Moving core of the solenoid that shuts a crane's claw. Heights are from the top face of the finger carrier it lifts, with the claw open.

- Finger carrier: 8 mm thick, central 4.2 mm hole, hung from the core's lower end
- Nylon washer, 6.4 bore, 1.6 thick, on the carrier: it meets the housing's underside at 13.1 and ends the stroke of 11.5 mm
- Liner: 10.1 mm bore, 13.6 to 17.6, in the steel housing floor that brings the flux
- Nylon washer, 10.5 bore, top at 19.6: it must stop the core when the claw opens
- Coil: 12.2 mm bore from 19.6 up
- Fixed pole: conical socket, mouth 11 mm at 39.5, narrowing to 6.7 at 49.5
- Return spring: 5 mm outside, 24.5 mm long with the claw open, bearing on the socket's floor

It pulls 9.5 to 14.5 N every 20 s. 600 a year.

The core must carry flux and be all turned work, so I take free-cutting steel 11SMnPb30, turned from both ends and nickel plated against rust and wear.

The nose is a cone, 10.8 mm narrowing to 6.5 over 10 mm, which enters the pole's socket. With the claw open its tip is about 3 mm from the socket's edge; a flat end on the socket's floor would start 12 mm away and pull weakly. At the end of the stroke 0.5 mm is left at the tip and about 0.2 mm on the cone's flank, so steel never sticks to steel.

Behind the cone the body is 12 mm across. At 19.6 mm it steps to a 10 mm shank that slides in the liner, and that shoulder lands on the opening washer. A 6 mm stem, 1.7 mm long, leaves the lower washer just free.

The spring stands in a 5.5 mm bore, 12.5 deep. An M4 thread, 11 mm deep, takes the finger carrier's screw.

The model, in CadQuery:

```python
"""Plunger. From the end of its stem. The shank takes the flux from the housing's floor; nylon washers end its stroke both ways, so that no steel sticks to steel."""

import cadquery as cq

CAN_Z = (-58.9, -5)
CAN_FLOOR = 4
CORE_D = 12
SHANK_D = 10
STEM_D = 6
AIR_GAP = 0.5
GRIP_STROKE = 11.5
SPRING_SEAT = 12.5
CONE = (6.5, 10.8, 10)
LINER = (11, 15, 0.5)
STOP_WASHER = 2
GAP_WASHER = 1.6
COIL_Z = CAN_Z[0] + CAN_FLOOR + LINER[2] + STOP_WASHER
POLE_Z = -22.5
SPIDER_H = 8
CORE_TOP = POLE_Z - AIR_GAP - GRIP_STROKE
FINGER_ROOT = (11, -76)

END_THREAD = (4, 11, 3.3, 14)  # M4 and its depth, the tap drill and its depth

SPIDER_TOP = FINGER_ROOT[1] + SPIDER_H / 2
STEM_L, SHANK_L, PLUNGER_L, SPRING_BORE = GAP_WASHER + 0.1, COIL_Z - SPIDER_TOP, CORE_TOP - SPIDER_TOP, 5.5
PLUNGER = [(STEM_D, 0), (STEM_D, STEM_L), (SHANK_D, STEM_L), (SHANK_D, SHANK_L), (CORE_D, SHANK_L), (CORE_D, PLUNGER_L - CONE[2]), (CONE[1], PLUNGER_L - CONE[2]), (CONE[0], PLUNGER_L)]

result = (
    cq.Workplane("XZ")
    .polyline([(0, 0), *[(d / 2, z) for d, z in PLUNGER], (0, PLUNGER_L)])
    .close()
    .revolve(360, (0, 0, 0), (0, 1, 0))
    .faces(">Z").workplane().hole(SPRING_BORE, SPRING_SEAT)
    .faces("<Z").workplane().hole(*END_THREAD[:2])
    .faces("<Z").workplane().hole(*END_THREAD[2:])
)
```
